- Hose port on the closed end of a hydraulic cylinder.
- Datum: cylinder axis, and the base pin axis across it.
- It sits on a round surface of 63.5 mm diameter, 41 mm from the pin and 14 mm to one side of the axis. A 5 mm oil hole opens there.
- A second port stands as far to the other side, so stay under 26 mm across.
- It takes a G1/4 banjo bolt that enters 9 mm. Bolt head, banjo and washers stand 22 mm above the port face.
- A roof edge passes over: nothing may rise more than 75 mm above the cylinder axis.
- 250 bar, outdoors; the joint must be oil-tight.
- 300 a year, five to a grapple.

The height is squeezed from both ends. With 22 mm of banjo and bolt under a 75 mm limit, the face can be at most 53 mm from the cylinder axis; I set it at 50. The thread is 12 mm deep and its drill 14.5 mm. With the drill's point, that leaves 3.5 mm of steel above the cylinder's surface, and only a 5 mm oilway goes through.

It is a plain piece of 22.2 mm round S355 bar, which leaves 4.5 mm of wall outside the thread and nearly 6 mm between the two ports. Round stock also gives the welder one continuous seam to run.

The bar is parted to length, then a saddle of the cylinder's diameter is milled 14 mm off centre. The boss therefore stands upright beside the axis, and its port faces straight up.

The part in CadQuery (millimetres):

```python
"""Port block. The closing port, which opens into the cap. It is welded all round while it stands alone."""

import cadquery as cq

G14 = 13.16
TAP_DRILL = {G14: 11.8}
DRILL_POINT = 0.3  # length of a 118 degree point, in diameters
BARREL_D = 63.5
PORT_Y = 14
BOSS_D, BOSS_FOOT, BOSS_TOP = 22.225, 22, 50  # the banjo bolts pass under the roof's lip when the tine is open
BOSS_TAP, BOSS_DRILL = 12, 14.5  # ISO 1179-1
OILWAY_D = 5


def drilled(top, d, depth, thread, thread_depth):
    """What a drill, and a tap after it, take out from the top down."""
    return (
        cq.Workplane("XZ", origin=(0, 0, top))
        .polyline([
            (0, 0),
            (thread / 2, 0),
            (thread / 2, -thread_depth),
            (d / 2, -thread_depth),
            (d / 2, -depth),
            (0, -depth - DRILL_POINT * d),
        ])
        .close()
        .revolve(360, (0, 0), (0, 1))
    )


def port_boss(y):
    """A round boss with a G1/4 port (ISO 228), saddled to stand so far beside the cylinder's axis. z = 0 is level with that axis."""
    barrel = cq.Workplane("YZ", origin=(0, -y, 0)).circle(BARREL_D / 2).extrude(BOSS_D, both=True)
    return (
        cq.Workplane("XY", origin=(0, 0, BOSS_FOOT))
        .circle(BOSS_D / 2)
        .extrude(BOSS_TOP - BOSS_FOOT)
        .faces(">Z")
        .chamfer(0.5)
        .cut(barrel)
        .cut(drilled(BOSS_TOP, TAP_DRILL[G14], BOSS_DRILL, G14, BOSS_TAP))
    )


oilway = cq.Workplane("XY", origin=(0, 0, BOSS_FOOT)).circle(OILWAY_D / 2).extrude(BOSS_TOP - BOSS_FOOT)
block = port_boss(PORT_Y).cut(oilway)

result = block
```
